This cap closes the front of a drone's dry hull and holds its camera behind glass. The datum is the hull tube's axis and front face; distances run forward. The tube is 100 mm outside and 94 mm in its bore, sealed by two O-rings 90 x 2.5. Two M4 tie rods pass 55 mm either side of the axis. A zinc anode, 12 mm across, sits on an M3 screw 55.5 mm from the axis, 24 degrees below the port rod.

The camera looks forward 4 mm below the axis. Its board rests at 98 mm, on ST2.9 screws 34 mm apart; its lens barrel, 14 mm across, ends at 116 mm. The window, 52 x 23 x 4 mm, has its outer face at 120.5 mm, sealed by an O-ring 37.5 x 1.8 and clamped by a frame with M2.5 screws 61 mm apart. There the drone's skin leaves 90 x 36 mm. Inside, a battery 59 mm square, with corners rounded to 10 mm, reaches 20 mm, and a board of 36 x 32 mm stands at 62 mm; both are centred 3 mm below the axis. Sea water, 1.0 MPa outside; 6,000 a year.

The cap changes from a round tube to a small rectangular window, a shape for die casting. A380 with 3 mm walls forms a tapering snout, hollow for battery and board, with posts for the camera cast in. Only the tube's seat, the window's pocket and the threaded holes are machined.

The spigot is turned to 93.9 mm with two grooves 90 mm across, so the 2.5 mm cords are squeezed by 20%. Ears on the 6 mm flange take the tie rods, and a third lug holds a zinc anode.

The window's pocket is milled 4.1 mm deep. Its groove, 1.3 mm deep, squeezes the 1.8 mm ring by 22%, and by 28% once the glass is pressed home. Under pressure the glass settles on a 4.2 mm floor, open only by a 14.7 mm hole for the lens, and bends to 1.24 x 1.0 x 7.35^2 / 4^2 = 4 MPa.

The flatter flanks behind the window bend most and need a pressure test. The casting is impregnated against pores, conversion-coated and painted.

The model, in FreeCAD:

```python
"""Front cap. The hull tube's front face lies at y = 128 and its axis at x = 0, z = -5; -y is forward, +z up and +x port."""

import math
import FreeCAD as App
import Part
from FreeCAD import Vector

SKIN_DRAFT = 1.5
CAMERA_Z = -9
HULL_Z = -5
HULL_D = 100
HULL_BORE = 94
TUBE_Y = (128, 266)
FLANGE, SPIGOT, SPIGOT_PLAY, SPIGOT_BORE = 6, 13, 0.1, 86
GROOVE_D = 90
GROOVE_W = 3.4
GROOVES = (1.8, 6.8)
ROD_X = 55
EAR_R = 5
ANODE_R = 55.5
ANODE_ANGLES = (-24, 198)
SNOUT = [(7.5, 30, -23.5, 5.5, 6, -9), (22, 34, -30, 11.5, 4, -9), (48, 40, -40, 22.5, 2.8, -8), (78, 43.2, -46.6, 32, 2.2, -7), (104, 44.6, -49.4, 38.4, 2, -5.5),
         (124, 45.3, -50.3, 40.3, 2, -5)]
CAP_WALL = 3
WINDOW_Y, WINDOW, WINDOW_DEPTH, WINDOW_PLAY, LENS_HOLE = 7.5, (52, 23, 4), 4.1, 0.2, 14.6
WINDOW_R = 4
BEZEL_SCREW_X = 30.5
BEZEL_HOLE = (6.5, 8)
SEAL_PATH = (47.5, 19, 5.5)
SEAL_GROOVE = (2.5, 1.3)
CAMERA_Y, CAMERA_SCREW_X = 30, 17

ORIGIN = Vector(0, 0, 0)
X_AXIS = Vector(1, 0, 0)
Z_AXIS = Vector(0, 0, 1)


def even(rows, count):
    """Rows at even steps, on curves that pass through the given ones and never overshoot them."""
    steps = [math.hypot(b[0] - a[0], max(abs(v - u) for u, v in zip(a[1:5], b[1:5]))) for a, b in zip(rows, rows[1:])]
    rates = [[(v - u) / h for u, v in zip(a, b)] for a, b, h in zip(rows, rows[1:], steps)]
    slopes = [rates[0], *([2 * p * q / (p + q) if p * q > 0 else 0 for p, q in zip(a, b)] for a, b in zip(rates, rates[1:])), rates[-1]]
    out = []
    for i in range(count):
        s, k = i * sum(steps) / (count - 1), 0
        while k < len(steps) - 1 and s > steps[k]:
            s, k = s - steps[k], k + 1
        t, h = s / steps[k], steps[k]
        out.append([(1 + 2 * t) * (1 - t) ** 2 * a + t * (1 - t) ** 2 * h * p + t * t * (3 - 2 * t) * b + t * t * (t - 1) * h * q
                    for a, b, p, q in zip(rows[k], rows[k + 1], slopes[k], slopes[k + 1])])
    return out


def spline(points, start, end):
    """A cubic curve through the points, at parameters 0, 1, 2..., with the given derivatives at its ends."""
    last = len(points) - 1
    ways = [start, *(Vector(0, 0, 0) for _ in range(last - 1)), end]
    for _ in range(40):
        for i in range(1, last):
            ways[i] = ((points[i + 1] - points[i - 1]) * 3 - ways[i - 1] - ways[i + 1]) * 0.25
    before = [p - w * (1 / 3) for p, w in zip(points, ways)]
    after = [p + w * (1 / 3) for p, w in zip(points, ways)]
    poles = [points[0], after[0], *(after[i] * 2 - before[i + 1] for i in range(1, last)), before[-1], points[-1]]
    curve = Part.BSplineCurve()
    curve.buildFromPolesMultsKnots(poles, [4] + [1] * (last - 1) + [4], [float(i) for i in range(last + 1)], False, 3)
    return curve.toShape()


def arch(y, centre, half, mid, high, fullness, spans=10):
    """A full arch across the body; its feet lean in by the draft."""
    lean = math.tan(math.radians(SKIN_DRAFT)) * abs(high)
    fine = []
    for k in range(401):
        turn = math.pi * k / 400
        rise = round(abs(math.sin(turn)), 12) ** (2 / fullness)
        fine.append(Vector(centre + (half - lean * rise) * math.copysign(abs(math.cos(turn)) ** (2 / fullness), math.cos(turn)), y, mid + high * rise))
    run = [0.0]
    for a, b in zip(fine, fine[1:]):
        run.append(run[-1] + (b - a).Length)
    points = [fine[0]]
    for k in range(1, spans):
        s = run[-1] * k / spans
        i = sum(v <= s for v in run) - 1
        points.append(fine[i] + (fine[i + 1] - fine[i]) * ((s - run[i]) / (run[i + 1] - run[i])))
    points.append(fine[-1])
    start, end = (Vector(-lean, 0, rise).normalize() * (run[-1] / spans) for rise in (high, -high))
    return spline(points, start, end)


def inset(rows, depth, signs):
    """The rows moved inward by depth, square to their outlines."""
    out = []
    for k, row in enumerate(rows):
        a, b = rows[max(k - 1, 0)], rows[min(k + 1, len(rows) - 1)]
        out.append([v + signs.get(i, 0) * depth * math.hypot(1, (b[i] - a[i]) / (b[0] - a[0])) for i, v in enumerate(row)])
    return out


def both(*shapes):
    """Port features and their starboard twins."""
    return [twin for shape in shapes for twin in (shape, shape.mirror(ORIGIN, X_AXIS))]


def slope(degrees):
    return math.tan(math.radians(degrees))


def polar(radius, degrees):
    return (radius * math.cos(math.radians(degrees)), radius * math.sin(math.radians(degrees)))


def turned(*points, at=(0, 0)):
    """The outline (radius, z), revolved about the upright axis through at."""
    corners = [Vector(at[0] + r, at[1], z) for r, z in points]
    return Part.Face(Part.makePolygon(corners + corners[:1])).revolve(Vector(at[0], at[1], 0), Z_AXIS, 360)


def peg(d, tip, root, at=(0, 0), draft=0.6):
    """A round post or hole along z: d across at its tip, and wider by the draft at its root."""
    length = abs(root - tip)
    return Part.makeCone(d / 2, d / 2 + length * slope(draft), length, Vector(at[0], at[1], tip), Vector(0, 0, math.copysign(1, root - tip)))


def rod(d, z0, z1, at=(0, 0)):
    return Part.makeCylinder(d / 2, z1 - z0, Vector(at[0], at[1], z0))


def drilled(d, mouth, end, at=(0, 0)):
    """A blind hole along z, with the drill's point beyond its end."""
    return turned((0, mouth), (d / 2, mouth), (d / 2, end), (0, end + math.copysign(d / 2 / slope(59), end - mouth)), at=at)


def outline(w, h, r, z, at=(0, 0)):
    """A level rectangle, with corners of radius r."""
    corners = [Part.makeCircle(r, Vector(at[0] + x * (w / 2 - r), at[1] + y * (h / 2 - r), z), Z_AXIS, angle, angle + 90)
               for x, y, angle in ((1, 1, 0), (-1, 1, 90), (-1, -1, 180), (1, -1, 270))]
    edges = []
    for a, b in zip(corners, corners[1:] + corners[:1]):
        edges += [a, Part.makeLine(a.valueAt(a.LastParameter), b.valueAt(b.FirstParameter))]
    return Part.Wire(edges)


def pad(w, h, tip, root, r, at=(0, 0), draft=0.0):
    """A rib, pad or pocket along z: w x h at its tip, and larger by the draft at its root."""
    grow = abs(root - tip) * slope(draft)
    return Part.makeLoft([outline(w, h, r, tip, at), outline(w + 2 * grow, h + 2 * grow, r + grow, root, at)], True, True)


SIDES = (1, -1)
AHEAD = App.Rotation(X_AXIS, 90)


def spigot_line():
    """From the flange at z = 0 down to the spigot's end."""
    r = (HULL_BORE - SPIGOT_PLAY) / 2
    line = [(r, 0)]
    for z in GROOVES:
        line += [(r, -z), (GROOVE_D / 2, -z), (GROOVE_D / 2, -z - GROOVE_W), (r, -z - GROOVE_W)]
    return [*line, (r, 1 - SPIGOT), (r - 0.6, -SPIGOT)]


def flange(bore, anode):
    """A cap's flange, spigot and ears, and its anode's lug at that angle, with the flange's joint face at z = 0."""
    piece = turned((bore, FLANGE), (HULL_D / 2 - 0.2, FLANGE), (HULL_D / 2, 0), *spigot_line(), (bore, -SPIGOT))
    ear = pad(30, 2 * EAR_R - 0.4, FLANGE, 0, EAR_R - 0.6, (ROD_X + EAR_R - 15.2, 0), 2).cut(rod(HULL_BORE + 3, -5, 10))
    piece = piece.fuse([*both(ear), ear.rotated(ORIGIN, Z_AXIS, anode)]).removeSplitter()
    return piece.cut(both(peg(4.4, -1, FLANGE + 1, (ROD_X, 0), 3)))


def anode_hole(angle):
    return rod(3, -1, FLANGE + 1, polar(ANODE_R, angle))


def snout(depth, start):
    """The snout's outside, moved inward by depth; with start, the hollow from there on."""
    rows = inset(even(SNOUT, 12), depth, {1: -1, 2: 1, 3: -1})
    if start:
        rows = [[start, 25.5, CAMERA_Z - 12, CAMERA_Z + 12, 5, CAMERA_Z], *[r for r in rows if start + 6 < r[0] < 118], [TUBE_Y[0], 42.6, HULL_Z - 42.6, HULL_Z + 42.6, 2, HULL_Z]]
    wires = [Part.Wire([arch(y, 0, half, mid, z - mid, n) for z in (bottom, top)]) for y, half, bottom, top, n, mid in rows]
    return Part.makeLoft(wires, True, False, False, 8)


CAP_FACE = App.Placement(Vector(0, TUBE_Y[0], HULL_Z), AHEAD).toMatrix()  # the front cap's joint face
ON_CAMERA = App.Placement(Vector(0, 0, CAMERA_Z), AHEAD).toMatrix()  # on the camera's axis; z counts forward from y = 0


def front_cap_forms():
    """The front cap as a lump, and its hollow."""
    floor = WINDOW_Y + WINDOW_DEPTH
    lump = snout(0, 0)
    bosses = [boss.transformed(ON_CAMERA) for boss in both(peg(6.4, -WINDOW_Y, -32, (BEZEL_SCREW_X, 0), 1.5))]
    lump = lump.fuse([flange(20, ANODE_ANGLES[0]).transformed(CAP_FACE), *bosses]).removeSplitter()
    window = pad(WINDOW[0] + 2 * WINDOW_PLAY, WINDOW[1] + 2 * WINDOW_PLAY, -floor, 1 - WINDOW_Y, WINDOW_R + WINDOW_PLAY)
    lump = lump.cut(window.transformed(ON_CAMERA)).removeSplitter()

    hollow = snout(CAP_WALL, floor + 4.2)
    bore = turned((0, FLANGE - 2), (41, FLANGE - 2), (42.9, -1), (SPIGOT_BORE / 2 + 0.2, -SPIGOT - 2), (0, -SPIGOT - 2))
    hollow = hollow.fuse(bore.transformed(CAP_FACE)).removeSplitter()
    for s in SIDES:
        post = peg(6.5, -CAMERA_Y, -floor - 2, (s * CAMERA_SCREW_X, 0), 2).cut(peg(2.3, -CAMERA_Y + 9, -CAMERA_Y - 1, (s * CAMERA_SCREW_X, 0), 1.5))
        hollow = hollow.cut(post.transformed(ON_CAMERA))
    hollow = hollow.fuse(peg(LENS_HOLE, 1 - floor, -floor - 5, draft=3).transformed(ON_CAMERA)).removeSplitter()
    return lump, hollow


lump, hollow = front_cap_forms()
(long, high, r), (wide, deep), floor = SEAL_PATH, SEAL_GROOVE, -WINDOW_Y - WINDOW_DEPTH
outer, inner = (pad(long + s * wide, high + s * wide, floor - deep, floor + 1, r + s * wide / 2) for s in SIDES)
cap = lump.cut([hollow, outer.cut(inner).transformed(ON_CAMERA), anode_hole(ANODE_ANGLES[0]).transformed(CAP_FACE)])
tapped, deep = (-WINDOW_Y - depth for depth in BEZEL_HOLE)
holes = both(rod(2.5, tapped, 0, (BEZEL_SCREW_X, 0)), drilled(2.05, 0, deep, (BEZEL_SCREW_X, 0)))
cap = cap.cut([hole.transformed(ON_CAMERA) for hole in holes])

result = cap.removeSplitter()
Part.show(result)
```
